- Closes the rear of a robot joint over its drive board; technicians take it off for repairs.
- Datum: the crossing of the joint's axis and its side port's axis. +z points out through the cap, +x toward the port.
- The housing is a 90 mm barrel. Its rim slopes by 16°, crosses the axis at z = 33.5 and is highest toward the port.
- A foam gasket, 2 mm thick and 2.8 wide, lies on the rim and should be squeezed by a third.
- Three standoffs with M3 threads end at z = 45.1, on a 37.5 mm radius, at 60°, 180° and 300° from the port.
- Wires arch up to z = 49.5 inside.
- Sealing screws with pan heads, 5.6 mm across.
- IP54, hot milk, wiping, knocks.
- 6,000 a year, in the customer's colour.

A coloured shell at 6,000 a year calls for injection moulding. PC-ABS takes knocks, and the colour goes right through, so scratches don't show as they would in paint.

The wall is 2 mm and the crown stands at z = 54, which puts its inside at 52, clear of the wires. The skirt drafts 3° and its edge is rounded by 6 mm.

The foot follows the sloping rim at a gap of 1.35 mm, which squeezes the 2 mm foam by a third. The standoffs set that gap, so a technician can't crush the gasket by overtightening. A bead round the foot stands about 1.3 mm out and overhangs the gasket's edge.

The screws sit in recesses 6.6 mm wide, whose floors rest on the standoffs. Each recess is open to the skirt, so milk runs out of it. Its walls draft along the cap's axis, and the mould needs no slides.

The model, in build123d:

```python
"""Cap large."""

import functools
import math
from dataclasses import dataclass
from build123d import *

SHOULDER_OFFSET = 120
SEAM_GAP = 0.3  # between a housing and the port that turns against it
BAND_T, SLIDE_RING_T = 1, 0.5
BEAD_H = 1.8
CAP_WALL, CAP_EDGE, CAP_CROWN, CAP_DRAFT = 2, 6, 1.2, math.tan(math.radians(3))
CAP_BEAD = ((0, 1.3), (2.4, 1.1), (3.3, 0), (4.2, -4.5))  # height, counted from 1 mm above the housing's rim, and how far it stands out from the barrel
CAP_RECESS_D, CAP_NOTCH_L = 6.6, 8
GASKET_GAP = 1.35
POST_ANGLES = (60, 180, 300)  # cap screws and the standoffs under them, from the port
BULKHEAD = 3
BEARING_W = 5
LOCK_T = 1.5
PRELOAD_H = 1
SEAL_W = 3
TUBE_BEARING_W = 3
TAB_BEND = 2
BUNDLE_D = 3.2
SHIELD_T = 2.5
SHIELD_PILOT = 1.5
SHIELD_FLOOR = 1
COLLAR_H = 1.5
STAR_T = 1.2
SHIM_T = 0.5
CIRCLIP_T = 1
CIRCLIP_LAND = 1.1
WAVE_H = 2.8
RING_H = 2.9
RING_HUB = 0.4
PLATE_POST = 11
PLATE_T = 2
BOARD_POST = 8
BOARD_T = 1.6
PITCH = {2: 0.4, 2.5: 0.45, 3: 0.5, 4: 0.7, 5: 0.8, 6: 1, 10: 0.5, 11: 1, 14: 0.5, 26: 0.5}  # from M10 on, the fine threads of ring nuts and tool connector
CLEAR = {2: 2.4, 2.5: 2.9, 3: 3.4, 4: 4.5, 6: 6.6}


@dataclass(frozen=True)
class Size:
    """One size of joint. The origin is where the port's axis meets the joint's; +z is toward the cap, +x toward the port."""

    name: str
    radius: float
    out: float  # to the housing's output end
    port: float  # to the port's face
    top: float  # to the cap's crown
    rim: float  # to the sloping rim, on the axis
    slope: float
    post_r: float
    band: float
    screw_at: float  # from the port's face to its screws, 1.5 diameters at least
    seam_r: float  # bore of the port
    seam_screws: tuple  # count, thread, length
    cap_post: float
    web: float  # from the output end to the ring gear
    flange_t: float
    gear: tuple  # frame size, outside, ring gear and pitch diameters, length, tooth width
    roller: float  # of the crossed roller bearing
    gear_screws: tuple  # count, thread, length, grip, circle, angle of the first
    output_screws: tuple  # count, circle
    sockets: tuple  # places of the board's sockets: x and the three y of the port's row, x and the two y of the bore's row
    motor: tuple  # outside diameter, stack, end winding, stator bore, rotor bore, slots, poles

    neck_r = property(lambda j: j.radius - BAND_T - SLIDE_RING_T)
    collar_r = property(lambda j: j.seam_r + 1)
    mouth_r = property(lambda j: max(j.gear[1] / 2, j.collar_r) + 0.4)
    spigot = property(lambda j: j.flange_t - j.web - SEAM_GAP)
    z_bead = property(lambda j: BEAD_H - j.band)
    stator_r = property(lambda j: j.motor[0] / 2)
    shield_r = property(lambda j: j.post_r + 3.5)
    board_r = property(lambda j: j.post_r + 3.8)
    board_flat = property(lambda j: j.radius - 11.5)
    lane_x = property(lambda j: j.radius - 6.5)
    tab_x = property(lambda j: j.lane_x - BUNDLE_D / 2 - PLATE_T - TAB_BEND)
    z_face = property(lambda j: -j.out - SEAM_GAP)
    z_ring = property(lambda j: -j.out + j.web)
    z_preload = property(lambda j: j.z_ring - BEARING_W - PRELOAD_H)
    z_seal = property(lambda j: j.z_preload - SEAL_W)
    z_end = property(lambda j: j.z_ring - j.flange_t)
    z_seat = property(lambda j: j.z_ring + j.gear[4])
    z_floor = property(lambda j: j.z_seat + BULKHEAD)
    z_stack = property(lambda j: j.z_floor + 1 + j.motor[2])
    z_sleeve = property(lambda j: j.z_stack + j.motor[1] + j.motor[2] + 1 + SHIELD_PILOT)
    z_shield = property(lambda j: j.z_sleeve + SHIELD_T)
    z_collar = property(lambda j: j.z_shield - SHIELD_FLOOR)
    z_lock = property(lambda j: j.z_collar - BEARING_W - LOCK_T)
    z_star = property(lambda j: j.z_collar + COLLAR_H)
    z_circlip = property(lambda j: j.z_star + STAR_T + WAVE_H + 2 * SHIM_T)
    z_encoder = property(lambda j: j.z_circlip + CIRCLIP_T + CIRCLIP_LAND)
    z_plate = property(lambda j: j.z_shield + PLATE_POST)
    z_deck = property(lambda j: j.z_plate + PLATE_T)
    z_board = property(lambda j: j.z_deck + BOARD_POST)
    z_boss = property(lambda j: j.z_board + BOARD_T + j.cap_post)
    z_output = property(lambda j: j.z_plate + TUBE_BEARING_W + RING_HUB)
    tube_l = property(lambda j: j.z_output + RING_H - j.z_end)


LARGE = Size("large", radius=45, out=58, port=SHOULDER_OFFSET - 58 - SEAM_GAP, top=54, rim=33.5, slope=16, post_r=37.5, band=9, screw_at=4.5,
             seam_r=40, seam_screws=(8, 3, 8), cap_post=20, web=4, flange_t=14, gear=(17, 80, 60, 43.2, 26.5, 6.5), roller=3.5,
             gear_screws=(12, 3, 25, 19.5, 74, 15), output_screws=(12, 54), sockets=(26.5, (12.6, -1, -12.2), -21, (4.6, -9)), motor=(60, 12, 4.5, 43, 33, 18, 20))
DOWN = (Align.CENTER, Align.CENTER, Align.MAX)
CUT = Mode.SUBTRACT


def polar(r, angle):
    return r * math.cos(math.radians(angle)), r * math.sin(math.radians(angle))


@dataclass(frozen=True)
class Holes:
    """Like holes, each along the -z of its place. With thread, d is the tap's size, and thread its depth."""

    places: list
    d: float
    depth: float
    thread: float = 0
    sink: float = 0


def on_face(points, z, up=True):
    return [Pos(x, y, z) * Rot(0 if up else 180, 0, 0) for x, y in points]


def drill(*patterns):
    for holes in patterns:
        with Locations(*holes.places):
            Cylinder((holes.d - (PITCH[holes.d] if holes.thread else 0)) / 2, holes.depth, align=DOWN, mode=CUT)
            if holes.thread:
                Cylinder(holes.d / 2, holes.thread, align=DOWN, mode=CUT)
            if holes.sink:
                with Locations((0, 0, 1)):
                    Cone(0, holes.sink / 2 + 1, holes.sink / 2 + 1, align=DOWN, mode=CUT)


def rim_plane(j, lift=0):
    return Plane(Pos(0, 0, j.rim) * Rot(0, -j.slope, 0)).offset(lift)


def rim_ellipse(j, r, rise):
    """Where a cylinder about the joint's axis cuts the rim's plane, raised by rise."""
    with BuildSketch(Pos(0, 0, rise) * rim_plane(j).location) as sketch:
        Ellipse(r / math.cos(math.radians(j.slope)), r)
    return sketch.sketch


def posts(j):
    return [polar(j.post_r, a) for a in POST_ANGLES]


def cap_dome(j, inset):
    """The cap's skirt and crown, inset from the outside."""
    low, edge = j.rim - j.radius / 2, j.top - CAP_CROWN - inset
    skirt = lambda z: j.radius + 0.1 - inset - (z - j.rim) * CAP_DRAFT
    with BuildPart() as dome:
        with BuildSketch(Plane.XZ) as half:
            with BuildLine():
                Polyline((0, j.top - inset), (0, low), (skirt(low), low), (skirt(edge), edge))
                TangentArc((0, j.top - inset), (skirt(edge), edge), tangent=(1, 0))
            make_face()
            fillet(half.vertices().sort_by_distance((skirt(edge), edge, 0))[0], CAP_EDGE - inset)
        revolve(axis=Axis.Z)
    return dome.part


def cap_notches(j, z, wide):
    """Round at each screw, and open to the skirt."""
    with BuildSketch(Plane.XY.offset(z)) as notches:
        with PolarLocations(j.post_r + CAP_NOTCH_L / 2, len(POST_ANGLES), POST_ANGLES[0]):
            SlotCenterToCenter(CAP_NOTCH_L, wide)
    return notches.sketch


@functools.cache
def cap_skin(j):
    with BuildPart() as skin:
        add(cap_dome(j, 0))
        loft([rim_ellipse(j, j.radius + proud, rise + GASKET_GAP - 0.35) for rise, proud in CAP_BEAD], ruled=True)
        split(bisect_by=rim_plane(j, GASKET_GAP), keep=Keep.TOP)
        extrude(cap_notches(j, j.z_boss + CAP_WALL, CAP_RECESS_D), amount=8, taper=-2.5, mode=CUT)
        drill(Holes(on_face(posts(j), j.z_boss + CAP_WALL), CLEAR[3], CAP_WALL))
    return skin.part


@functools.cache
def cap_room(j):
    with BuildPart() as room:
        add(cap_dome(j, CAP_WALL))
        extrude(cap_notches(j, j.z_boss, CAP_RECESS_D + 2.8), amount=9, taper=-3, mode=CUT)  # the notches' walls
    return room.part


j = LARGE

with BuildPart() as cap:
    add(cap_skin(j))
    add(cap_room(j), mode=CUT)

result = cap.part
```
